A 1.5 kg battery pack stands in a steel box on a portable water cannon. The box gets knocked about and may be laid on its side; this part keeps the pack down.

From the middle of the pack's top, x to the right:
- Pack top: 136 × 68 mm, flat, in a soft sleeve.
- Box front wall: inner face 46 mm in front, with two 6.6 mm holes at x −49 and 33, 15.5 above the pack.
- Leads rise from the pack at x 56 to 60 and must stay free.
- The lid is 45 above the pack. A pressed-in nut for one of its screws, 6.3 mm across, stands 1.5 mm proud of the front wall's inner face at x −40, 32.5 above the pack.

Jolts reach 10 g. The space behind the front wall is too tight for a spanner, and the pack must come out for replacement.

50 a year, in a dry box.

I use an angle of 2.5 mm S235, laser cut, bent once and zinc plated. Its upright leg stands against the front wall and its flat leg lies on the pack.

The flat leg reaches 60 mm from the wall and so covers 48 of the pack's 68 mm. A jolt of 10 g lifts with 147 N at the pack's middle, 46 mm from the wall: 6.8 N m on 106 × 2.5² / 6 = 110 mm³, or 61 MPa. The upright leg carries the same moment up to the screws, where the two nut holes leave 88.6 mm of its width: 92 mm³ and 73 MPa, under a third of the 235 MPa at which S235 yields.

It is 106 mm wide, centred on the wall's two holes. Its right edge then ends at x 45, 11 mm short of the leads. The upright leg is 28 high, well below the lid and 1.3 mm below the nut of the lid's screw.

No spanner fits inside, so the 8.7 mm holes in the upright take pressed-in M6 nuts. The screws come from outside, and with them out the angle is drawn 2 mm back from the wall, past the nut of the lid's screw, lifts away and frees the pack.

The flat leg's three free edges lie on the pack's soft sleeve. Left sharp from the laser, with square corners, they can cut through it to the cells. So the two corners are cut with a radius of 5 mm, and the lower edges are rounded by 0.5 mm before plating. This rounding runs on along the outer edges of bend and upright, so it is done on the flat blank, from one face.

The part in CadQuery (millimetres):

```python
"""Pack keeper.
The origin lies on the inner face of the box's front wall, midway between its two holes and level with the pack's top:
8 to the left of the pack's middle and 46 in front of it. y points into the box, z up."""

import cadquery as cq

CLINCH = {3: (6.3, 1.5, 4.2), 6: (11, 4, 8.7)}  # self-clinching nuts: body, height, shank
BOX_LOW = 793
BOX_T = 1.5
KEEPER_SCREWS = [(163, 928), (245, 928)]

PACK = (136, 68, 118)
KEEPER_T = 2.5
PACK_TOP = BOX_LOW + BOX_T + PACK[2]

half = (KEEPER_SCREWS[1][0] - KEEPER_SCREWS[0][0]) / 2
screw_z = KEEPER_SCREWS[0][1] - PACK_TOP

keeper = (
    cq.Workplane("YZ")
    .moveTo(0, 28)
    .lineTo(0, 2 * KEEPER_T)
    .tangentArcPoint((2 * KEEPER_T, -2 * KEEPER_T))
    .lineTo(60, 0)
    .lineTo(60, KEEPER_T)
    .lineTo(2 * KEEPER_T, KEEPER_T)
    .tangentArcPoint((-KEEPER_T, KEEPER_T))
    .lineTo(KEEPER_T, 28)
    .close()
    .extrude(half + 12, both=True)
)
keeper = keeper.cut(
    cq.Workplane("XZ")
    .pushPoints([(-half, screw_z), (half, screw_z)])
    .circle(CLINCH[6][2] / 2)
    .extrude(-KEEPER_T)
)
# The flat leg lies on the pack's soft sleeve: its corners are rounded, then its lower edges and with them the outer edges of bend and upright
keeper = keeper.edges("|Z and >Y").fillet(5)
keeper = keeper.edges(">Y and <Z").fillet(0.5)

result = keeper
```
